- Closes one end of a robot gripper's housing, over the belt that drives the jaws. It keeps belt dust in and fingers out.
- Datum: middle of the housing's lower edge, in its end face.
- The end face is 50 mm wide and 112 mm high. The upper corners have a radius of 3 mm. Over the lowest 6 mm each side leans in by 0.6 mm.
- It has four M3 threads at ±20.5 mm from the middle, at heights 17 and 106.5.
- Shafts and pulleys end 1 mm inside the end face.
- The inside is under slight suction. A hand may push on the plate with 100 N.
- It is taken off to change the belt.
- Cleanroom, wiped with isopropanol; 40 a year.

With shafts only 1 mm behind it, the plate must be flat on the inside, with no rim or rib. So it is a plain plate of 6061, milled to the housing's own outline, with the leaning lower sides and the 3 mm corners.

It is 3 mm thick. A hand's 100 N in the middle, between screws 89.5 mm apart, bends it with 100 × 89.5 / 4 = 2,240 N mm, or 30 MPa over the 50 mm width. That is far below what the alloy bears.

Four 3.4 mm holes take low-headed M3 screws from outside, so the belt is reached with one tool. There is no gasket: the suction draws air inward through any fine gap, and the dust stays inside.

The model, in build123d:

```python
"""Right end plate."""

from collections import namedtuple
from build123d import *

UP = (0, 0, 1)
RIGHT, LEFT = (1, 0, 0), (-1, 0, 0)
BOTH = (-1, 1)
HANGING = (Align.CENTER, Align.CENTER, Align.MAX)
Metric = namedtuple("Metric", "pitch clear head sink key")
METRIC = {2: Metric(0.4, 2.4, 3.8, 4.2, 1.5), 2.5: Metric(0.45, 2.9, 4.5, 5, 2), 3: Metric(0.5, 3.4, 5.5, 6, 2.5),
          4: Metric(0.7, 4.5, 7, 8, 3), 5: Metric(0.8, 5.5, 8.5, 9.5, 4), 6: Metric(1, 6.6, 10, 11, 5),
          8: Metric(1.25, 9, 13, 14.5, 6)}
BODY_W, BODY_Z, BODY_H, BODY_XS, END_T = 50, 37, 112, (-66, 80), 3
BODY_EDGE = 3
BODY_BEVEL = (0.6, 6)
END_SCREWS = [(s * 20.5, z) for z in (54, 143.5) for s in BOTH]
HAND_TURN_D, HAND_TURN_SPOT = 9, (16, 0.5)
BLOCK_SCREW_Y, BLOCK_SCREW_Z = 7.5, 79.5
GROMMET_W = 17
GROMMET_H = 13
GRIP_AXIS_Z = 64


def spots(points, way=UP):
    return [Plane(p, z_dir=way).location for p in points]


def within(frames, places):
    return [f * p for f in (frames if isinstance(frames, list) else [frames]) for p in places]


def own(origin, places):
    """A pattern as the piece with that origin has it."""
    return within(origin.inverse(), places)


def sunk(places, depth):
    return [p * Pos(0, 0, -depth) for p in places]


LEFT_END_HOLES = spots([(BODY_XS[0], y, z) for y, z in END_SCREWS], LEFT)
BEARING_BLOCK_HOLES = spots([(BODY_XS[0], s * BLOCK_SCREW_Y, BLOCK_SCREW_Z) for s in BOTH], LEFT)


def drill(places, d, depth):
    with Locations(*places):
        Cylinder(d / 2, depth, align=HANGING, mode=Mode.SUBTRACT)


def clear(places, m, depth, counterbore=0):
    drill(places, METRIC[m].clear, depth)
    if counterbore:
        drill(places, METRIC[m].sink, counterbore)


def oblong(length, width, r, x=0, y=0):
    with BuildSketch() as s:
        with Locations((x, y)):
            RectangleRounded(length, width, r)
    return s.sketch


def body_outline():
    """The gripper housing's section, about its lower edge."""
    side, (cut, rise) = BODY_W / 2, BODY_BEVEL
    with BuildSketch() as s:
        Polygon((side - cut, 0), (side, rise), (side, BODY_H), (-side, BODY_H), (-side, rise), (cut - side, 0), align=None)
        fillet(s.vertices().group_by(Axis.Y)[-1], BODY_EDGE)
    return s.sketch


LEFT_END_AT = Pos(BODY_XS[0] - END_T, 0, BODY_Z)
leads = False

with BuildPart() as p:
    extrude(Plane.YZ * body_outline(), amount=END_T, dir=RIGHT)
    clear(own(LEFT_END_AT, sunk(LEFT_END_HOLES + leads * BEARING_BLOCK_HOLES, -END_T)), 3, END_T)
    if leads:
        hand_turn = spots([(0, 0, GRIP_AXIS_Z - BODY_Z)], LEFT)
        drill(hand_turn, HAND_TURN_D, END_T)
        drill(hand_turn, *HAND_TURN_SPOT)
        extrude(Plane.YZ * oblong(GROMMET_W, 2 * GROMMET_H, 4, 0, BODY_H), amount=END_T, dir=RIGHT, mode=Mode.SUBTRACT)

result = p.part
```
